This is the positive distributor in a drone's dry electronics bay. It takes about 380 A while hovering and 920 A in short peaks from two battery leads, and shares it among eight fuses. Coordinates start at its centre, with z = 0 on its underside.

The leads end in M8 lugs with 15 mm palms, at x = -76, y = ±11. The fuses lie in pairs along the four diagonals, 8.5 mm either side of each; their M5 inner ends are 35 mm out. Their bodies are 12 mm wide, span 42.5 to 57.5 mm out, and hang 2 mm below z = 0. Their outer ends rest on terminals at z = 2, 65 mm out.

Insulating bosses with small screws support it at (0, ±33) and (-56, 0). The negative plate is 15 mm below and a circuit board 14.5 mm above. Everything is bolted from above, with the underside out of reach. One per aircraft, 100 a year.

Short, wide copper is the simplest way to carry 380 A. A flat laser-cut plate needs no tool, and tin keeps the contact faces from oxidising.

I make it 2 mm thick, so its top is level with the outer terminals and the fuses lie flat. The middle is an octagon 84 mm across flats; its edges stop 42 mm out, where the fuse bodies begin. A tab 42 mm wide runs out to x = -87 for the two lugs. Where the tab's root is trimmed to clear the fuses, about 38 mm of width is left: 380 A over 76 mm² is 5.0 A/mm², modest for such a short path.

Since no spanner reaches the underside, the plate has holes for clinch nuts: eight of 6.4 mm for M5 and two of 10.5 mm for M8. Three 3.4 mm holes take the boss screws. The tab's outer corners are rounded by 4 mm.

CAD program (build123d, mm):

```python
"""Bus plate. Plus: the tab for the two pack leads points to -x, and eight fuses start from its rim."""

import math
from build123d import *

ARM_ANGLES = (45, 135, 225, 315)  # nose right, nose left, tail left, tail right
SIDES = (1, -1)
CORNERS = ((1, 1), (-1, 1), (-1, -1), (1, -1))
CLEAR = {3: 3.4, 4: 4.5, 5: 5.5, 6: 6.6, 8: 9}
CLINCH_HOLE = {4: 5.4, 5: 6.4, 8: 10.5}
BUS_T = 2
BUS_FLAT = 42
BUS_TAB = (87, 21)
LUG_AT = (76, 11)
BUS_SCREWS = [(0, 33), (0, -33), (-56, 0)]
FUSE_RS = (35, 65)
SOCKET_ASIDE = 8.5


def polar(r, angle, aside=0):
    a = math.radians(angle)
    return r * math.cos(a) - aside * math.sin(a), r * math.sin(a) + aside * math.cos(a)


def four(x, y):
    return [(sx * x, sy * y) for sx, sy in CORNERS]


FUSE_HOLES, TERMINAL_HOLES = ([polar(r, a, s * SOCKET_ASIDE) for a in ARM_ANGLES for s in SIDES] for r in FUSE_RS)

reach, half = BUS_TAB
with BuildPart() as part:
    with BuildSketch() as sketch:
        RegularPolygon(BUS_FLAT, 8, major_radius=False, rotation=22.5)
        Rectangle(reach, 2 * half, align=(Align.MAX, Align.CENTER))
        with PolarLocations(sum(FUSE_RS) / 2, 4, 45):  # room for the fuses' bodies
            Rectangle(sum(FUSE_RS) - 2 * BUS_FLAT, 2 * SOCKET_ASIDE + 13, mode=Mode.SUBTRACT)
        fillet(sketch.vertices().group_by(Axis.X)[0], 4)
    extrude(amount=BUS_T)
    for d, holes in ((CLINCH_HOLE[5], FUSE_HOLES), (CLINCH_HOLE[8], four(*LUG_AT)[1:3]), (CLEAR[3], BUS_SCREWS)):
        with Locations(*holes):
            Hole(d / 2)

result = part.part
```
